- Ties a swinging gripper finger to the fixed frame, one on each side of every finger.
- Two parallel pivots, 20 mm apart. At each, a bought flanged acetal bush is pressed in from the inner side: body 7.08 mm across, flange 10 × 1, 3 mm long in all.
- The bushes turn on fixed sleeves, under screw heads 8 mm across, which must not rub on metal.
- Load: up to 90 N along the line of the pivots, mostly pushing.
- Motion: it rocks about 4° at the frame, and 33° against the finger's carrier.
- Indoors, wiped with a damp cloth; no oiling.
- 3,000 a year, from a shop with no press tooling for it.

With the load in line with two pivots, the part is a flat strip with round ends. Laser cutting suits 3,000 a year and needs no die.

I make it 12 mm wide, which leaves 2.5 mm of metal on each side of a bush. The weakest section is there: 90 / (5 × 1.9) = 9.5 MPa, so strength doesn't set the size. The thickness comes from the bush, which has 2 mm of body behind its flange. Sheet of 1.9 mm lets it stand out 0.1 mm, and the screw head then runs on acetal.

Both holes are reamed to 7 mm after cutting, since a laser edge is too rough and tapered to hold a bush evenly. A 0.3 mm chamfer on the inner face leads the bushes in. Stainless 304 needs no coating that reaming would cut through.

CAD program (CadQuery, mm):

```python
"""Link. Flat, outer face up, origin on the pivot at the frame, the finger's pivot along +x."""

import cadquery as cq

LEAD_IN = 0.3  # chamfer on the bushes' seats
LINK_LENGTH = 20
SHEET = 1.9  # thickness
BUSH_D = 7
LINK_WIDTH = 12


def seat_mouths(sheet):
    """The edges of the bushes' seats on the inner face, where the bushes go in."""
    return sheet.faces("<Z").edges(cq.selectors.RadiusNthSelector(0))


link = (
    cq.Workplane("XY")
    .center(LINK_LENGTH / 2, 0)
    .slot2D(LINK_LENGTH + LINK_WIDTH, LINK_WIDTH)
    .extrude(SHEET)
    .pushPoints([(-LINK_LENGTH / 2, 0), (LINK_LENGTH / 2, 0)])
    .circle(BUSH_D / 2)
    .cutThruAll()
)
link = seat_mouths(link).chamfer(LEAD_IN)

result = link
```
